- Rotor body and impeller in one, for a magnet-driven pump that sprays ferric chloride (1.38 kg/L, up to 50 °C) at about 1.1 bar. It turns at 3,420 rpm, counterclockwise as seen from the inlet, and takes up to 0.42 N m.
- Datum: the can's end face, where the casing's room begins, on the axis; z toward the inlet, in mm.
- Casing room: 96 across, z = 0 to 12. A fixed thrust collar, 22 across, fills z = 5.2 to 9.2.
- Can: bore 42, floor at −41, with a boss 15 across up to −34.
- Ring magnet 36 × 22 × 15, at z = −32 to −17. A PP cap, 40 outside and 36.1 inside, encloses it and is welded on at z = −9 and round its bore at −40.
- Carbon bush, 14.1 outside from z = −13 forward, with a flange 22 × 3 at z = 2 to 5. Behind z = −13 it is relieved to 13.5, since the magnet's fit narrows the bore there.
- Thrust: about 210 N toward the inlet.
- 60 a year.

PP suits hot etchant and welds to the PP cap, so the magnet stays dry. At 60 a year the body is turned from rod and the passages between the vanes are milled.

Pressure sets the diameter. A 75 mm rim at 3,420 rpm runs at 13.4 m/s, and 1,380 × 13.4² / 2 is about 1.2 bar, to be tested. Six backward-curved vanes, 3 mm thick and 7 mm high, stand on a 3 mm disc, with 1 mm of clearance to the can behind and to the casing in front. They begin 12.5 mm from the axis, clear of the thrust collar.

Behind the disc a knurled stem of 22.1 mm grips the magnet, which stops against a shoulder. Vees of 1.5 mm take both welds, each 6.5 mm from the magnet.

The bush's flange sits in a recess 2 mm deep. There 210 N on 226 mm² is 0.9 MPa.

The model, in CadQuery:

```python
"""Impeller; z runs toward the inlet, and the can's end face, the brief's z = 0, lies at z = 70."""

import math
import cadquery as cq

GAP = 1  # round the can's boss; half of it round the bush's flange
PRESS = 0.05  # interference of plastic hubs and bushes, a side
BRACKET_L = 62
FLANGE_T = 8
INNER_MAGNET = (36, 22)
MAGNET_AT = 38
MAGNET_L = 15
CAN_BOSS = 36
CAN_BOSS_D = 15
CASING_AT = BRACKET_L + FLANGE_T
MAINS_HZ = 60  # the impeller is cut for the buyer's mains; that for 60 Hz also runs on 50, at 0.8 bar
PUMP_RPM, IMPELLER_D, TIP_LAG = {50: (2850, 90, 34), 60: (3420, 75, 28)}[MAINS_HZ]
ROTOR_AT, ROTOR_D, SHROUD_T, VANE_H, VANES, ROTOR_BUSH = 30, 40, 3, 7, 6, 14
ROTOR_SEAM, WELD_VEE = 61, 1.5  # both welds of the rotor's cap lie in vees, 6.5 from the magnet
SHROUD_AT = CASING_AT + 1
VANE_T, VANE_LINE = 3, ((14, 0), (29, 22), (IMPELLER_D / 2 - 2, TIP_LAG))
THRUST_D = 22
THRUST_T = 3
THRUST_SUNK = 2
THRUST_AT = SHROUD_AT + SHROUD_T + THRUST_T - THRUST_SUNK


def disc(d, z0, z1):
    """A cylinder on the axis."""
    return cq.Workplane("XY", origin=(0, 0, z0)).circle(d / 2).extrude(z1 - z0)


def polar(r, angle):
    return r * math.cos(math.radians(angle)), r * math.sin(math.radians(angle))


def impeller_blank(top):
    seat = INNER_MAGNET[1] + 2 * PRESS  # knurled
    return (
        disc(IMPELLER_D, SHROUD_AT, top)
        .union(disc(ROTOR_D, ROTOR_SEAM, SHROUD_AT).faces("<Z").edges().chamfer(WELD_VEE))
        .union(disc(INNER_MAGNET[0], MAGNET_AT + MAGNET_L, ROTOR_SEAM))
        .union(disc(seat, ROTOR_AT, SHROUD_AT).faces("<Z").edges().chamfer(WELD_VEE))
        .cut(disc(ROTOR_BUSH, ROTOR_AT, top))
        .cut(disc(CAN_BOSS_D + 2 * GAP, ROTOR_AT, CAN_BOSS + GAP))
        .cut(disc(THRUST_D + GAP, THRUST_AT - THRUST_T, top))
    )


def vane(z):
    """Curved backward."""
    line = [cq.Vector(*polar(r, -lag)) for r, lag in VANE_LINE]
    centre = cq.Edge.makeThreePointArc(*line).arcCenter()

    def beside(offset):
        return [(p + (p - centre).normalized() * offset).toTuple()[:2] for p in line]

    outer, inner = beside(VANE_T / 2), beside(-VANE_T / 2)
    return (
        cq.Workplane("XY", origin=(0, 0, z))
        .moveTo(*outer[0])
        .threePointArc(outer[1], outer[2])
        .tangentArcPoint(inner[2], relative=False)
        .threePointArc(inner[1], inner[0])
        .tangentArcPoint(outer[0], relative=False)
        .close()
        .extrude(VANE_H)
    )


deck = SHROUD_AT + SHROUD_T
impeller = impeller_blank(deck)
for i in range(VANES):
    impeller = impeller.union(vane(deck).rotate((0, 0, 0), (0, 0, 1), i * 360 / VANES))

result = impeller
```
